One end of a winch drum holds the strap in and carries the gear ring that drives the drum. Axial distances run outward from its strap-side face at the hub.

- Fixed to a 20 mm hub tube; passes on 110 N m.
- Gear ring: bore 85 mm, tips 129 mm, seated 6 mm out. Six 5 mm rivets at 49 mm radius, 30° either side of a 6.5 mm jig-pin hole and every 60°. The rivets' tails, 2.5 mm high, must not touch the strap.
- The pinion reaches 0.5 mm past the ring's seat, and in to 58.8 mm radius.
- An 8 mm anchor pin at 15 mm radius, 60° clockwise from the jig hole seen from the strap, must be free to move in toward the hub. It pulls outward with 2.67 kN.
- Strap wound to 50.5 mm radius, with 10 mm of rim above it; a 13 mm shaft passes at 77.7 mm.
- Outdoors; 50,000 a year.

The ring's seat, the rivet tails and the pinion each want the sheet at a different depth, so I press the depths into one disc of 2 mm S355. The middle is flat for the strap. Between about 43 and 53 mm radius a flat band is dished 4 mm outward. The ring seats on it, and the 2.5 mm tails end 1.5 mm below the strap's plane. Beyond 58.5 mm the rim steps back 2 mm, which keeps it about 1.4 mm off the pinion.

The slopes are about 24° with 6 mm bend radii, easy for a press, and the rivet holes lie in the band.

At 132 mm the rim covers the gear's tips, so the strap cannot reach the teeth. It also leaves 5 mm to the shaft.

The 20.3 mm hub hole opens into a notch 8.4 mm wide in which the pin can slide inward. Pulled outward, the pin bears with 2670 / (8 × 2) = 167 MPa. The notch's mouth is rounded 1 mm. The flange is welded to the hub, then painted.

CAD program (OpenSCAD, mm):

```openscad
/* Gear flange. At the hub the outer face is at z = 0 and the strap-side face at z = 2; outward is -z. */

$fn = 96;

FLANGE_T = 2;
GEAR_FLANGE_D = 132;
DISH = 4;
RIM_SETBACK = 2;
DISH_R = 6;
GEAR_FLANGE = [
    [0, 0], [33, 0], [42, -DISH], [54, -DISH],
    [58.5, RIM_SETBACK - DISH], [GEAR_FLANGE_D / 2, RIM_SETBACK - DISH]
];
RIVETS = 6;
RIVET_CIRCLE_R = 49;
JIG_HOLE_D = 6.5;
RIVET_HOLE_D = 5.2;
CORE_D = 20;
STRAP_T = 1;
ANCHOR_D = 8;
ANCHOR_ANGLE = -60;
ANCHOR_R = CORE_D / 2 + STRAP_T + ANCHOR_D / 2;  // the pin lies on the core in the strap's loop, so the core bears the wraps
NOTCH_W = ANCHOR_D + 0.4;
HUB_HOLE_D = CORE_D + 0.3;
eps = 0.01;

function heading(a, b) = atan2(b.y - a.y, b.x - a.x);

// The arc of radius r that rounds the corner p on the way from a to b.
function bend(a, p, b, r) =
    let (
        from = heading(a, p),
        turn = heading(p, b) - from,
        side = sign(turn),
        start = p - r * tan(abs(turn) / 2) * [cos(from), sin(from)],
        centre = start + side * r * [-sin(from), cos(from)],
        steps = ceil($fn * abs(turn) / 360)
    )
    [for (i = [0:steps])
        let (angle = from + turn * i / steps)
        centre + side * r * [sin(angle), -cos(angle)]];

// A disc turned from the profile of its underside.
module dished(profile, bend_r, thickness) {
    last = len(profile) - 1;
    underside = [
        profile[0],
        for (i = [1:last - 1])
            each bend(profile[i - 1], profile[i], profile[i + 1], bend_r),
        profile[last]
    ];
    top = [for (i = [len(underside) - 1:-1:0]) underside[i] + [0, thickness]];
    section = concat(underside, top);

    rotate_extrude($fn = 180)
        polygon(section);
}

// The hub hole, with a notch in which the anchor pin is free to bed on the core.
module keyhole() {
    rotate(ANCHOR_ANGLE)
        translate([0, 0, -eps])
            linear_extrude(FLANGE_T + 2 * eps)
                offset(r = -FLANGE_T / 2)
                    offset(delta = FLANGE_T / 2) {
                        circle(d = HUB_HOLE_D);
                        hull() {
                            circle(d = NOTCH_W);
                            translate([ANCHOR_R, 0])
                                circle(d = NOTCH_W);
                        }
                    }
}

module rivet_circle_hole(angle, d) {
    rotate(angle)
        translate([RIVET_CIRCLE_R, 0, -DISH - eps])
            cylinder(d = d, h = FLANGE_T + 2 * eps);
}

// The rivet holes, and between two of them the hole that pins ring and flange in the riveting jig.
module rivet_holes() {
    for (i = [0:RIVETS - 1])
        rivet_circle_hole((180 + 360 * i) / RIVETS, RIVET_HOLE_D);
    rivet_circle_hole(0, JIG_HOLE_D);
}

difference() {
    dished(GEAR_FLANGE, DISH_R, FLANGE_T);
    keyhole();
    rivet_holes();
}
```
